- Closes an opening in the side of a telescoping leg's outer tube, to keep fingers and rain away from the tube that slides inside.
- The opening is 108 mm long and 18 mm wide, in the middle of a flat face 56 mm wide.
- Measured from the opening's centre, the tube has an M4 thread 62 mm above and another 62 mm below, through its 5 mm wall.
- Nothing may reach past the wall into the bore.
- Carries no load beyond a push with a finger.
- Outdoor use in light rain; it comes off for service.
- Needed: 40 a year.

This is a flat lid, so it is laser-cut from 1.5 mm 5052 sheet, then tumbled and anodised for outdoor use.

At 140 × 26 mm it overlaps the opening by 4 mm on each long side and 16 mm at each end. The ends need the extra length for the screws: each 4.5 mm hole sits 8 mm from the cover's end and 8 mm beyond the opening. The corners have a 4 mm radius, so they do not catch a hand.

The thickness also suits the bore limit. A 6 mm screw passes 1.5 mm of cover and enters the wall by 4.5 mm, short of its 5 mm, so it cannot touch the sliding tube.

The part in OpenSCAD (millimetres):

```openscad
// Short cover. The origin is the opening's centre on the tube's outer face; x points up the tube, and z away from it.

$fn = 96;

sides = [-1, 1];  // lower end, upper end
clear_m4 = 4.5;
short_cover = [140, 26];
cover_t = 1.5;
cover_r = 4;
cover_screw_in = 8;
eps = 0.01;

// A rounded plate on z = 0.
module plate(length, width, thickness, radius) {
    linear_extrude(thickness)
        offset(r = radius)
            square([length - 2 * radius, width - 2 * radius], center = true);
}

difference() {
    plate(short_cover[0], short_cover[1], cover_t, cover_r);
    for (s = sides)
        translate([s * (short_cover[0] / 2 - cover_screw_in), 0, -eps])
            cylinder(d = clear_m4, h = cover_t + 2 * eps);
}
```
